When our tug pulls hard its nose wants to lift. Put at least 10.1 kg under the front castor shelf, as far forward as you can, and close the nose from below with it. One per vehicle, 200 a year.

Datum: tow pin axis, x forward, y left, heights from the floor. The shelf's underside is at 100, and it is 8 thick. It starts at x 250 and reaches x 378, or x 405 where y is ±88 to ±200. Below it, castor plates of 77 × 67 are centred at x 360, y ±157, and their wheels swivel with their tops at 75. A sensor bracket fills x 340 to 372, y ±70. The nose wall's inside is flat at x 456, with corners of radius 133 about x 323, y ±115. Up to x 310 the side plates, with weld beads, stand at y ±247. Between y ±185 and ±247 the welded walls of the wheel boxes reach forward to x 262. Two thin leads rise at x 392, y −14 and x 434, y 48.

Steel plate is the cheapest mass that fits, so this is one laser-cut piece of S235, 20 mm thick. It hangs from 100 down to 80 mm, 5 mm above the swivelling castor wheels.

The outline fills the nose, 2 mm inside its wall, from x 266 to 454. Beside the side plates it draws in to y ±243 to miss the weld beads. Two windows of 83 × 73 mm clear the castor plates by 3 mm all round, and a third clears the sensor bracket by as much. What remains is about 66,800 mm² × 20 mm, or 10.5 kg, with its centre some 353 mm ahead of the pin.

Four 9 mm holes for M8 screws lie under the shelf, two near its root and two in its forward lobes. They are drilled, because they are too small for the laser in plate this thick. The leads pass through 12 mm holes, countersunk to 16 mm at both faces so that no sharp edge cuts them.

The part in build123d (millimetres):

```python
"""Traction weight; z = 0 is its underside, 80 above the floor."""

from build123d import *

HIGH = (Align.CENTER, Align.CENTER, Align.MAX)
UP = (0, 0, 1)
DOWN = (0, 0, -1)
SIDES = (-1, 1)  # right, left
CLEAR = {3: 3.4, 4: 4.5, 5: 5.5, 6: 6.6, 8: 9}  # clearance holes, ISO 273 medium


def mirrored(*points):
    """The points and their images across y = 0."""
    return [(x, s * y) for x, y in points for s in (SIDES if y else (1,))]


CASTOR_PL = 77  # plate length
CASTOR_PW = 67  # plate width
HALF_L = 310
HALF_W = 250
WALL_T = 3
INNER_W = HALF_W - WALL_T
CASTOR_X, CASTOR_Y = 360, 157
WEIGHT_T = 20
PAN_X = 266
PAN_GAP = 2
WELD_ROOM = 4
PAN_PLAY = 3
PAN_R = 5
WEIGHT_SCREWS = mirrored((285, 210), (392, 101))
PAN_HOLE, PAN_BORE, TAPE_LEAD, EDGE_LEAD_IN = 16, 12, (392, -14), 24  # the leads of tape sensor and safety edge rise through it
SKIN_T = 2
NOSE_R = 135
NOSE_X = 323
NOSE_Y = HALF_W - NOSE_R
NOSE_IN, NOSE_TIP = NOSE_R - SKIN_T, NOSE_X + NOSE_R
LEAD_Y = 48
PAN_LEADS = [TAPE_LEAD, (NOSE_TIP - EDGE_LEAD_IN, LEAD_Y)]
BRACKET_X = 372
BRACKET_W = 140
BRACKET_TOP = 32


def at(origin, z=UP, x=None):
    """A place with its z, and if given its x, along these directions."""
    return Location(Plane(origin, x_dir=x, z_dir=z))


def holes(points, d):
    """Round holes in the sketch at hand."""
    with Locations(*points):
        Circle(d / 2, mode=Mode.SUBTRACT)


def window(x0, x1, y0, y1, r):
    """A round-cornered opening in the sketch at hand."""
    with Locations(((x0 + x1) / 2, (y0 + y1) / 2)):
        RectangleRounded(abs(x1 - x0), abs(y1 - y0), r, mode=Mode.SUBTRACT)


def sinks(places, d, mouth):
    """90 degree countersinks in the part at hand."""
    with Locations(*places):
        Cone(d / 2, mouth / 2, (mouth - d) / 2, align=HIGH, mode=Mode.SUBTRACT)


def nose_floor():
    """The sketch at hand fills a nose in plan; the shelf covers its windows for the castors and the sensor bracket."""
    r = NOSE_IN - PAN_GAP
    RectangleRounded(2 * (NOSE_X + r), 2 * (NOSE_Y + r), r)
    with Locations((PAN_X, 0)):
        Rectangle(4 * NOSE_TIP, 4 * HALF_W, align=(Align.MAX, Align.CENTER), mode=Mode.SUBTRACT)
    for s in SIDES:
        window(0, HALF_L + WELD_ROOM, s * (INNER_W - WELD_ROOM), s * 2 * HALF_W, PAN_GAP)
        with Locations((CASTOR_X, s * CASTOR_Y)):
            RectangleRounded(CASTOR_PL + 2 * PAN_PLAY, CASTOR_PW + 2 * PAN_PLAY, PAN_R, mode=Mode.SUBTRACT)
    window(BRACKET_X - BRACKET_TOP - PAN_PLAY, BRACKET_X + PAN_PLAY, -BRACKET_W / 2 - PAN_PLAY, BRACKET_W / 2 + PAN_PLAY, PAN_R)


with BuildPart() as weight:
    with BuildSketch():
        nose_floor()
        holes(WEIGHT_SCREWS, CLEAR[8])
        holes(PAN_LEADS, PAN_BORE)
    extrude(amount=WEIGHT_T)
    sinks([at((x, y, z), way) for x, y in PAN_LEADS for z, way in ((0, DOWN), (WEIGHT_T, UP))], PAN_BORE, PAN_HOLE)

result = weight.part
```
